A quadcopter's satellite receiver sits in a small case on the frame's top plate, in the sun. This is the case's floor; 30 a year, no tooling. Datum: case centre on the plate's upper face, x toward the craft's centre.

- The plate lies only under the outer part: its edge crosses y = 0 at x = -8.6, bowed toward +x at a radius of 89 mm. One M3 bolt at x = -18.3 holds the case, which must not turn.
- A connector beyond that edge lies 3.6 mm below the datum.
- The lid is 28 mm square outside and 25.2 mm inside. From x = 3.9 to the free end its skirt ends at z = 1.5; elsewhere it rests at z = 3.2.
- The lid's hook, 16 mm long, fills x = 11.7 to 12.6 from z = 1.5, rising to 2.8 at the wall.
- A 2.2 mm screw enters the lid from below at x = -12.4; head 4.2 x 1.8 mm.

One bolt cannot stop the case from turning, so the plate's edge does. A key drops 2.8 mm into the opening and follows the edge's curve with 0.2 mm of play. It stays 0.8 mm above the connector. Its inner end slopes up to the lid's skirt.

The bolt passes a lug 3.2 mm thick, which widens from 8 mm at the bolt to 24 mm at the case. The free end is a floor 24.8 mm square and 1.7 mm thick, which enters the lid with 0.2 mm on each side. A sloped recess under its edge, 16.8 mm long, takes the lid's hook.

The lid screw lies over the plate, so its head sinks into a bore 1.9 mm deep and leaves the underside flat.

Sun and the small number call for printed ASA. It is printed upside down on its flat upper face, with foot and key rising from it, in 0.1 mm layers for the hook's recess.

CAD program (CadQuery, mm):

```python
"""GPS support."""

import math
import cadquery as cq

ARM_ANGLES = (45, 135, 225, 315)  # rear right, rear left, front left, front right
M3_PRINTED_HOLE = 3.4
LID_SCREW = (2.2, 6.5, 4.2, 1.8, 1.7, 2.5)
RIM_WAIST, RIM_CORNER_R, RIM_CORNER_W = 33.3, 48.5, 12
POST_R = 43
GPS_X = -24.7
GPS_CASE = 28
GPS_EDGE_R = 1
GPS_SKIRT_Z, GPS_FLOOR_Z, GPS_WALL, GPS_PLAY = 1.5, 3.2, 1.4, 0.2
GPS_FOOT_END, GPS_KEY_DROP, GPS_LUG_D, GPS_LUG_ROOT = 3.7, 2.8, 8, 24
GPS_HOOK, GPS_HOOK_TIP, GPS_HOOK_L = 0.9, 0.4, 16
GPS_SCREW_X = -12.4
GPS_HEAD_Z = 1.9


def turned(angle, x, y):
    c, s = math.cos(math.radians(angle)), math.sin(math.radians(angle))
    return x * c - y * s, x * s + y * c


def hub_shape(corner_r, corner_w, waist):
    """Four straight corners joined by concave sides."""
    shape = cq.Workplane("XY").moveTo(*turned(ARM_ANGLES[0], corner_r, -corner_w / 2))
    for a in ARM_ANGLES:
        shape = shape.lineTo(*turned(a, corner_r, corner_w / 2))
        shape = shape.threePointArc(turned(a + 45, waist, 0), turned(a + 90, corner_r, -corner_w / 2))
    return shape.close()


def gps_hook(edge):
    """The wedge under the case's free end, seen from the front, with its upright side at x = edge."""
    return (
        cq.Workplane("XZ")
        .polyline([
            (edge - GPS_HOOK, GPS_SKIRT_Z),
            (edge, GPS_SKIRT_Z),
            (edge, GPS_SKIRT_Z + GPS_HOOK_TIP + GPS_HOOK),
            (edge - GPS_HOOK, GPS_SKIRT_Z + GPS_HOOK_TIP),
        ])
        .close()
    )


floor = GPS_CASE - 2 * (GPS_WALL + GPS_PLAY)
post, opening = -POST_R - GPS_X, hub_shape(RIM_CORNER_R - GPS_PLAY, RIM_CORNER_W, RIM_WAIST - GPS_PLAY)
hook, slope = gps_hook(floor / 2), GPS_SKIRT_Z + GPS_KEY_DROP

foot = cq.Workplane("XY", origin=(-GPS_CASE / 2, 0, 0)).box(
    GPS_CASE / 2 + GPS_FOOT_END, GPS_CASE, GPS_FLOOR_Z, centered=(False, True, False)
)

# the lug under the post bolt
lug = (
    cq.Workplane("XY")
    .polyline([
        (post, -GPS_LUG_D / 2),
        (-GPS_CASE / 2, -GPS_LUG_ROOT / 2),
        (-GPS_CASE / 2, GPS_LUG_ROOT / 2),
        (post, GPS_LUG_D / 2),
    ])
    .close()
    .extrude(GPS_FLOOR_Z)
    .union(cq.Workplane("XY").center(post, 0).circle(GPS_LUG_D / 2).extrude(GPS_FLOOR_Z))
)

# the key lies against the top plate's inner edge
key = (
    opening.extrude(-GPS_KEY_DROP)
    .translate((-GPS_X, 0, 0))
    .intersect(foot.translate((0, 0, -GPS_FLOOR_Z)))
)

# the foot slopes up to the lid's skirt
foot_slope = (
    cq.Workplane("XZ")
    .polyline([
        (GPS_FOOT_END - slope, -GPS_KEY_DROP),
        (GPS_FOOT_END, -GPS_KEY_DROP),
        (GPS_FOOT_END, GPS_SKIRT_Z),
    ])
    .close()
    .extrude(GPS_CASE / 2, both=True)
)

support = (
    cq.Workplane("XY", origin=(0, 0, GPS_SKIRT_Z))
    .box(floor, floor, GPS_FLOOR_Z - GPS_SKIRT_Z, centered=(True, True, False))
    .edges("|Z")
    .fillet(GPS_EDGE_R)
    .cut(hook.extrude(GPS_HOOK_L / 2 + 2 * GPS_PLAY, both=True))
    .union(foot)
    .union(lug)
    .union(key)
    .cut(foot_slope)
)
support = (
    support.copyWorkplane(cq.Workplane("XY", origin=(0, 0, GPS_FLOOR_Z)))
    .pushPoints([(post, 0)])
    .hole(M3_PRINTED_HOLE)
)
support = (
    support.copyWorkplane(cq.Workplane("XY"))
    .transformed(rotate=(180, 0, 0))
    .pushPoints([(GPS_SCREW_X, 0)])
    .cboreHole(LID_SCREW[5], LID_SCREW[2] + 2 * GPS_PLAY, GPS_HEAD_Z)
)

result = support
```
